The piston for a 50 mm bore air cylinder, running at up to 800 mm/s on 1.0 MPa air. Each end cap stops it on a flat ring, 29 to 36 mm across. These two stops are 74 mm apart, and the travel has to be 50.3 mm.

From its front face, a 14.97 mm rod stub reaches 14 mm in. From the rear, a pilot of the same diameter reaches 6 mm in. Sleeves 24 mm across press on both faces with 17.5 kN.

It carries these rings:
- two-way seal for a 41 mm groove, 3.6 mm wide
- split magnet, 49 x 40 x 4.9 mm
- split wear ring, 46 mm inside, 49.85 mm outside, 5 mm wide
- O-ring, 15 x 1.5 mm, to stop leakage along the stub

The metal must never rub on the bore. Yearly need: 50,000.

Travel fixes the width: 74 - 50.3 = 23.7 mm. Three ring grooves fit into that, with lands between them as thin as 1.5 mm. Such lands shouldn't take the blow at the end of the stroke. So the solid hub, 38 mm across, meets the cap's 36 mm ring, and the grooved rim stands back 0.5 mm on both faces.

The lands are 49.3 mm across, 0.35 mm clear of the bore all round, and leave the guiding to the wear ring.

A 15 mm bore takes stub and pilot. At the front it widens to 17.4 mm for 2 mm, which squeezes the O-ring between stub and piston. The front sleeve still bears on 215 mm² outside that seat: 17.5 kN gives 82 MPa, easy for 6061-T6.

All of it is round, so it is turned from bar. Bore, lands and grooves are cut in one chucking to keep them concentric.

CAD program (FreeCAD, mm):

```python
"""Piston."""

import FreeCAD as App
import Part
from FreeCAD import Vector

BORE = 50
STROKE = 50
STROKE_OVER = 0.3  # keeps every cylinder of a lot within this series' stroke, +1 / -0
BODY_L = 93 + STROKE
CAP_T = 27.5
SPIGOT_L = 7
BREAK = 0.5
STUB_D = 15
PISTON_D = 49.3
PISTON_HUB_D, RIM_RELIEF = 38, 0.5  # the solid hub meets the caps; the grooved rim stands back
SEAL_GROOVE = (3, 4.5, 41)
MAGNET_GROOVE = (9.5, 5, 40)
WEAR_GROOVE = (16, 5.5, 46)
STUB_RING_SEAT_D, STUB_RING_SEAT_L = 17.4, 2
BARREL_L = BODY_L - 2 * CAP_T
TRAVEL = STROKE + STROKE_OVER
PISTON_W = BARREL_L - 2 * SPIGOT_L - TRAVEL


def half_section(points):
    """The half section (radius, z) of a round piece."""
    corners = [Vector(x, 0, z) for x, z in points]
    return Part.Face(Part.makePolygon(corners + corners[:1]))


r, w, hole_r, hub_r = PISTON_D / 2, PISTON_W, STUB_D / 2, PISTON_HUB_D / 2
face = [(hub_r, 0), (hub_r + RIM_RELIEF, RIM_RELIEF), (r - BREAK, RIM_RELIEF), (r, RIM_RELIEF + BREAK)]
outline = [(STUB_RING_SEAT_D / 2, 0), *face, *[(x, w - z) for x, z in reversed(face)], (hole_r + BREAK, w),
           (hole_r, w - BREAK), (hole_r, STUB_RING_SEAT_L), (STUB_RING_SEAT_D / 2, STUB_RING_SEAT_L)]
piston = half_section(outline).revolve(Vector(0, 0, 0), Vector(0, 0, 1), 360)
for start, width, root_d in (SEAL_GROOVE, MAGNET_GROOVE, WEAR_GROOVE):
    base = Vector(0, 0, start)
    groove = Part.makeCylinder(BORE / 2, width, base).cut(Part.makeCylinder(root_d / 2, width, base))
    piston = piston.cut(groove)

result = piston
Part.show(result)
```
